A servo has its second gear standing over a fixed tower, and the drive arrives near the tower's foot. The wheel must bring it up to a pinion above the tower. Measure Z from the wheel's underside.

- Tower: 7.8 mm across, up to Z 3.3; a bush on it ends at Z 3.45.
- Driver: 13 teeth, module 0.3, shift +0.5, axis 9.0 mm away, Z -0.3 to 1.35. Ratio 47:13.
- Driven pinion: toothed stub 4.025 mm across, Z 3.5 to 5.3, entering from above; torque 0.40 N m at stall.
- On the driver's axis, a 7.3 mm pinion turns from Z 1.4 to 5.6, and a 14.84 mm wheel turns above that.
- A wheel below reaches Z -0.3.
- Greased, 1,330 rpm, 2,000 pieces a year.

The teeth are needed low and the pinion sits high, with a tower between, so the wheel takes the shape of a hat. It is turned from 16MnCr5 bar and bored from the brim, then hobbed and case-hardened, and its small bore is ground.

The brim carries 47 teeth, shifted by -0.5 to match the driver. It is 1.2 mm thick: the pinion on the driver's axis overlaps it and starts at Z 1.4, which leaves 0.2 mm between them.

The hat is bored 8.4 mm, 0.3 mm clear of the tower all round. Outside it is 10 mm and passes the 7.3 mm pinion by 0.35 mm. The wall left between is 0.8 mm, which is ample, as 0.40 N m shears it by only about 4 MPa. The crown is 1.8 mm thick with a 4.0 mm bore, so the stub has a 0.025 mm press over that length. It ends at Z 5.3, below the large wheel.

The model, in CadQuery:

```python
"""Second wheel. Hat-shaped: it covers the fixed tower."""

import math
import cadquery as cq

LEAD_IN, SMALL_LEAD_IN = 0.3, 0.2
WHEEL_2 = (0.3, 47, -0.5)  # module, teeth, shift
PRESSURE_ANGLE, BACKLASH = 20, 0.012  # off each gear's teeth; with the play of the axles the output has about 0.6 degrees
WHEEL_2_T = 1.2
WHEEL_2_BORE = 4
HAT_D, HAT_H, HAT_BORE, HAT_CROWN = 10, 5.3, 8.4, 1.8


def tip_d(gear):
    module, teeth, shift = gear
    return module * (teeth + 2 + 2 * shift)


def tooth_gaps(gear, height):
    """The gaps of an involute gear that has a tooth on +X."""
    module, teeth, shift = gear
    alpha = math.radians(PRESSURE_ANGLE)
    pitch_r = module * teeth / 2
    base_r, root_r, out_r = pitch_r * math.cos(alpha), pitch_r + module * (shift - 1.25), tip_d(gear) / 2 + module / 20
    tooth = module * (math.pi / 2 + 2 * shift * math.tan(alpha)) - BACKLASH

    def flank(r, side):
        roll = math.acos(min(base_r / r, 1))
        half_gap = math.pi / teeth - tooth / (2 * pitch_r) - (math.tan(alpha) - alpha) + (math.tan(roll) - roll)
        return r * math.cos(half_gap), side * r * math.sin(half_gap)

    foot_r = root_r + 0.2 * module
    radii = [foot_r + (out_r - foot_r) * k / 5 for k in range(6)]
    gap = (
        cq.Workplane("XY")
        .moveTo(*flank(foot_r, -1))
        .spline([flank(r, -1) for r in radii[1:]], includeCurrent=True)
        .threePointArc((out_r + module / 20, 0), flank(out_r, 1))
        .spline([flank(r, 1) for r in radii[-2::-1]], includeCurrent=True)
        .threePointArc((root_r, 0), flank(foot_r, -1))
        .close()
        .extrude(height)
        .val()
    )
    return (
        cq.Workplane("XY")
        .polarArray(0, 180 / teeth, 360, teeth)
        .eachpoint(lambda loc: gap.moved(loc))
    )


room, lead = HAT_H - HAT_CROWN, SMALL_LEAD_IN
# (diameter, z) corners of the half section
blank = [(HAT_BORE, LEAD_IN), (HAT_BORE + 2 * LEAD_IN, 0), (tip_d(WHEEL_2), 0), (tip_d(WHEEL_2), WHEEL_2_T), (HAT_D, WHEEL_2_T), (HAT_D, HAT_H - LEAD_IN),
         (HAT_D - 2 * LEAD_IN, HAT_H), (WHEEL_2_BORE + 2 * lead, HAT_H), (WHEEL_2_BORE, HAT_H - lead), (WHEEL_2_BORE, room), (HAT_BORE, room)]

result = (
    cq.Workplane("XZ")
    .polyline([(d / 2, z) for d, z in blank])
    .close()
    .revolve(360, (0, 0, 0), (0, 1, 0))
    .cut(tooth_gaps(WHEEL_2, WHEEL_2_T))
)
```
